Two dummy control levers stand beside a toy driver, and each needs a mount. Zero is the centre of its foot. There it sits on a hollow acetal stud, 4.8 mm across with a 2.9 mm bore and 1.7 mm high, and must stay on while the lever is played with.

The lever is PP. Its hub is 2.6 mm across and 1.68 mm wide, with a pivot stub 1.42 mm across and 0.41 mm long on each side, chamfered 0.15 mm at its end. The pivot lies across the mount at z = 4.2. The 1.4 mm thick handle swings fore and aft, 108 degrees each way from upright, and must stay where a finger leaves it.

The seat passes 4.1 mm from the centre. The lever is pushed in from above without tools, after the mount is in place. We use 100,000 a year.

The lever has to snap in and then rub, so the mount must spring. Acetal does that, and the whole mount is one small moulding, 6.8 mm across and 5.8 mm high with a domed top. That keeps it 0.7 mm from the seat.

A slot 1.6 mm wide runs right across it, from the top down to a ring 0.9 mm high. It splits the mount into two halves that must spread as the lever's stubs go down and close when they reach the 1.4 mm pivot hole. Each stub reaches 0.45 mm past the slot's edge and its chamfer takes up only 0.15 mm of that, so on a square edge the other 0.3 mm would land flat on the half, and a push from above would not spread it. Both top edges of the slot therefore have a 45-degree lead-in 0.5 mm wide, which still leaves 0.43 mm of wall above the pivot hole. The hub is 0.08 mm wider than the slot, so the halves squeeze it and the lever stays put. The open slot also lets the handle drop below level.

The socket is plain and 0.05 mm tight on the stud. The hard spot is the snap: each half must open 0.45 mm within 3.3 mm of height, so this is the first thing to test on moulded samples.

CAD program (build123d, mm):

```python
"""Lever base."""

from build123d import *

STUD_D = 4.8
SOCKET_DEPTH = 1.9
LEVER_BASE_D, LEVER_BASE_H, LEVER_PIVOT_Z, LEVER_SLOT, LEVER_PIVOT_D = 6.8, 6, 4.2, 1.6, 1.4
LEVER_RING = 0.9  # the slot runs down to this ring, on which the two halves spring apart
LEVER_LEAD_Z = 5.33  # the slot's 45-degree lead-in starts here, and is 0.5 wide where it meets the dome
FIRM = 0.04
PRESS = 0.05
UP = (Align.CENTER, Align.CENTER, Align.MIN)


def firm_socket(interference=FIRM):
    """A plain socket, up from its mouth at z = 0. Uncut, it grips a hollow stud all round and holds about 7 N for each 0.01; here the slot opens it above the ring, so it holds less."""
    with BuildPart() as hole:
        Cylinder((STUD_D - interference) / 2, SOCKET_DEPTH, align=UP)
    return hole.part


radius = LEVER_BASE_D / 2
with BuildPart() as base:
    with BuildSketch(Plane.XZ):
        Rectangle(radius, LEVER_BASE_H, align=Align.MIN)
        fillet([v for v in vertices() if v.X > 0 and v.Y > 0], radius - 0.3)
    revolve(axis=Axis.Z)
    add(firm_socket(PRESS), mode=Mode.SUBTRACT)
    with Locations((0, 0, LEVER_RING)):
        Box(LEVER_BASE_D + 1, LEVER_SLOT, LEVER_BASE_D, align=UP, mode=Mode.SUBTRACT)
    lead_foot = LEVER_LEAD_Z - LEVER_SLOT / 2
    with BuildSketch(Plane.YZ):  # a V along the slot, on which the lever's stubs spread the halves
        Polygon((0, lead_foot), (radius, lead_foot + radius), (-radius, lead_foot + radius), align=None)
    extrude(amount=LEVER_BASE_D, both=True, mode=Mode.SUBTRACT)
    with Locations(Pos(0, 0, LEVER_PIVOT_Z) * Rot(90, 0, 0)):
        Cylinder(LEVER_PIVOT_D / 2, LEVER_BASE_D + 1, mode=Mode.SUBTRACT)

result = base.part
```
